This bracket hangs a tiny video camera inside a quadcopter's canopy and lets the pilot set its tilt. Take the origin midway between two boss faces in the canopy, with the faces in the plane z 0, z up into them, and the nose to -y. The bosses, 3 mm across, are at (±7.4, 0) and take 1.4 mm screws from below. The camera's case is 11 mm wide. Its pivot axis runs along x at y -5.2, z -1.6. Each side of the case has two M1.4 threads, one on the pivot and one 3.4 mm behind and 5 mm below it when the lens is parallel to the boss plane. The lens must swing from 25 to 55° upward from that plane, with firm stops, and hold where it is set. Someone will press on it with 10 N. The canopy leaves 20 mm of width at the bosses. Volume is 1,000 a year.

The camera needs a cheek on each side, clamped by its own screws. I print the bracket in PETG with the top face on the bed and the cheeks standing up, and drill the pivot and boss holes afterwards for a true fit.

The cheeks are 1.2 mm thick and 11 mm apart. The second screw on each side runs in an arc slot of 6.0 mm radius, 1.6 mm wide. The slot's ends stop the tilt at 25 and 55°, and tightening the screw holds it.

A push on the lens bends the ears that hang the cheeks from the bosses. I make the ears 2.2 mm thick where the top plate is 1.2 mm, which gives (2.2/1.2)² = 3.4 times the bending strength for the same width. A web carries each ear 3.6 mm forward along its cheek. The 10 N push is still to be tested.

A cross bar behind the bosses ties the cheeks together and leaves the space between them open for the camera. Over the ears the bracket is 18.4 mm wide.

The model, in CadQuery:

```python
"""Camera bracket. A yoke; its top face, z = 0, lies against the canopy's bosses, which stand at y = 0."""

import math
import cadquery as cq

RIM_Z = 9  # underside of the canopy
MOTOR_SCREW = 1.4
CLEAR_D = 1.6  # for 1.4 screws
DRAW = 10  # the boss faces lean so many degrees in the canopy, front edge down
BOSS_AT = (7.4, -6, 15.3)
PIVOT_AT = (-10.8, 21.8)
TILT_RANGE = (15, 45)
CASE_W = 11
STOP_AT = (3.4, -5)  # a second screw on each side runs in an arc of the bracket, and is reached through a window in the canopy's side
BRACKET_T, CHEEK_T, CHEEK_R, BRACKET_BAR = 1.2, 1.2, 2, (2.9, 4.9)  # the cross bar lies so far behind the bosses
EAR_R, EAR_T, EAR_WEB = 1.8, 2.2, 3.6  # each cheek hangs on a thick ear under its boss, whose web runs so far forward
SMALL_HEAD_D = 2.4


def polar(r, angle, at=(0, 0)):
    return (at[0] + r * math.cos(math.radians(angle)), at[1] + r * math.sin(math.radians(angle)))


def tangent_point(point, centre, r, way):
    """Where a line from point touches a circle; way 1 passes it anticlockwise."""
    dx, dy = point[0] - centre[0], point[1] - centre[1]
    return polar(r, math.degrees(math.atan2(dy, dx) + way * math.acos(r / math.hypot(dx, dy))), centre)


def drawn_at(x, y, z):
    """A place in the canopy, with its z square to the boss faces."""
    return cq.Location((x, y, z), (1, 0, 0), DRAW)


def bracket_pivot():
    """The camera's pivot (y, z) in the bracket's own sizes."""
    place = drawn_at(0, *BOSS_AT[1:]).inverse * cq.Location((0, PIVOT_AT[0], PIVOT_AT[1] - RIM_Z))
    return place.toTuple()[0][1:]


def arc_slot(centre, r, start, end, width):
    """A round-ended slot along an arc, cut through the cheek."""
    middle, half = (start + end) / 2, width / 2
    return (
        cq.Workplane("YZ", origin=(inner, 0, 0))
        .moveTo(*polar(r + half, start, centre))
        .threePointArc(polar(r + half, middle, centre), polar(r + half, end, centre))
        .threePointArc(polar(half, end + 90, polar(r, end, centre)), polar(r - half, end, centre))
        .threePointArc(polar(r - half, middle, centre), polar(r - half, start, centre))
        .threePointArc(polar(half, start - 90, polar(r, start, centre)), polar(r + half, start, centre))
        .close()
        .extrude(CHEEK_T)
    )


inner, pivot = CASE_W / 2, bracket_pivot()
front, root = pivot[0] - CHEEK_R, -SMALL_HEAD_D / 2 - 0.5
stop_r, play = math.hypot(*STOP_AT), math.degrees((CLEAR_D - MOTOR_SCREW) / 2 / math.hypot(*STOP_AT))
steepest = math.degrees(math.atan2(STOP_AT[1], STOP_AT[0])) - TILT_RANGE[1] - DRAW
toe, low = polar(stop_r, steepest, pivot)[0] - CHEEK_R, pivot[1] - stop_r - CHEEK_R

# plate: the cross bar and an arm on each side
arms = cq.Workplane("XY", origin=(0, front, -BRACKET_T)).box(
    2 * (inner + CHEEK_T), BRACKET_BAR[0] - front, BRACKET_T, centered=(True, False, False)
)
opening = (
    cq.Workplane("XY", origin=(0, front - 1, -BRACKET_T))
    .box(2 * inner, BRACKET_BAR[0] - front + 1, BRACKET_T, centered=(True, False, False))
    .edges("|Z and >Y")
    .fillet(0.4)
)
plate = (
    cq.Workplane("XY", origin=(0, 0, -BRACKET_T))
    .box(2 * (inner + 2.2), BRACKET_BAR[1], BRACKET_T, centered=(True, False, False))
    .edges("|Z and >Y")
    .fillet(2.5)
    .union(arms)
    .cut(opening)
)

# ears
boss, tip = (BOSS_AT[0], 0), (inner + CHEEK_T, -EAR_WEB)
ear = (
    cq.Workplane("XY")
    .polyline([(inner, 0), (inner, -EAR_WEB), tip, tangent_point(tip, boss, EAR_R, 1), boss])
    .close()
    .extrude(-EAR_T)
    .union(cq.Workplane("XY").moveTo(*boss).circle(EAR_R).extrude(-EAR_T))
)
boss_holes = cq.Workplane("XY").rarray(2 * BOSS_AT[0], 1, 2, 1).circle(CLEAR_D / 2).extrude(-EAR_T)

# cheeks
cheek = (
    cq.Workplane("YZ", origin=(inner, 0, 0))
    .polyline([(front, 0), (front, pivot[1]), (toe, low + 1.5 * CHEEK_R), (toe, low), (root, low), (root, 0)])
    .close()
    .extrude(CHEEK_T)
    .edges("|X and <Z")
    .fillet(CHEEK_R + 0.3)
    .cut(arc_slot(pivot, stop_r, steepest + play, steepest + TILT_RANGE[1] - TILT_RANGE[0] - play, CLEAR_D))
)
pivot_hole = cq.Workplane("YZ").moveTo(*pivot).circle(CLEAR_D / 2).extrude(inner + CHEEK_T, both=True)

result = (
    plate.union(ear)
    .union(ear.mirror("YZ"))
    .cut(boss_holes)
    .union(cheek)
    .union(cheek.mirror("YZ"))
    .cut(pivot_hole)
)
```
